- Base of a wheeled stand that carries a lifting column with a robot arm. Origin at the centre of its underside, x along the short side.
- Column: 165 mm square, held by four M10 screws from below at (±67, ±67).
- Four castors below, centred at (±185, ±320), each held by four M8 x 12 screws at ±40 in x and ±30 in y; their plates are 3 mm thick.
- Four M16 levelling feet screw in at (±278, ±378) and carry the stand at work.
- Each foot is anchored at (±278, ±433). A drill must pass there from above.
- An emergency stop tips the column with up to 880 N m. The stand should be heavy and low.
- Indoor factory floor, handled by people.
- 2,000 a year.

The plate has to carry 880 N m from the column to the feet and add weight near the floor, so I use one thick steel plate instead of a welded frame. It is 600 x 800 x 25 mm, about 94 kg.

Tipping along the plate's length bends it most. A pair of feet then takes 880 / 0.756 = 1.16 kN. At the column's screws, 311 mm further in, that bends the plate with 362 N m. A strip only as wide as the 165 mm column, less two 11 mm holes, would see 24 MPa.

The outline is laser cut and ends at y = 400, 33 mm short of the anchors' axes, which leaves the drill free. Castor threads are blind, 12 mm deep, so the top stays closed. The feet's M16 threads go right through for height adjustment. Corners have R10 and the edges a 0.5 mm chamfer for hands and shins.

The model, in CadQuery:

```python
"""Platform. Its underside lies on z = 0."""

import cadquery as cq

TAP_DRILL = {3: 2.5, 4: 3.3, 5: 4.2, 6: 5, 8: 6.8, 10: 8.5, 16: 14}
CLEARANCE = {3: 3.4, 4: 4.5, 5: 5.5, 6: 6.6, 8: 9, 10: 11}
PLATFORM = (600, 800, 25)  # it is rolled with the column down and the arm folded, and works anchored
PLATFORM_CORNER, EDGE_BREAK = 10, 0.5  # the cut edges are chamfered
CASTOR_BOLTS = (60, 80)
CASTOR_AT = (185, 320)
JACK = 16
JACK_AT = (278, 378)
COLUMN_BOLTS = 67


def corners(x, y):
    return [(x, y), (-x, y), (-x, -y), (x, -y)]


def castor_bolts():
    return [(x + u, y + v) for x, y in corners(*CASTOR_AT) for u, v in corners(CASTOR_BOLTS[1] / 2, CASTOR_BOLTS[0] / 2)]


platform = (
    cq.Workplane("XY")
    .box(*PLATFORM, centered=(True, True, False))
    .edges("|Z")
    .fillet(PLATFORM_CORNER)
    .faces("|Z")
    .edges()
    .chamfer(EDGE_BREAK)
)

# blind tapped holes in the underside
platform = (
    platform.copyWorkplane(cq.Workplane("XY"))
    .pushPoints(castor_bolts())
    .circle(8 / 2)
    .cutBlind(12)
    .copyWorkplane(cq.Workplane("XY"))
    .pushPoints(castor_bolts())
    .circle(TAP_DRILL[8] / 2)
    .cutBlind(15)
)

platform = (
    platform.copyWorkplane(cq.Workplane("XY", origin=(0, 0, PLATFORM[2])))
    .pushPoints(corners(*JACK_AT))
    .cskHole(JACK, JACK + 2 * EDGE_BREAK, 90)
    .copyWorkplane(cq.Workplane("XY", origin=(0, 0, PLATFORM[2])))
    .pushPoints(corners(COLUMN_BOLTS, COLUMN_BOLTS))
    .hole(CLEARANCE[10])
)

result = platform
```
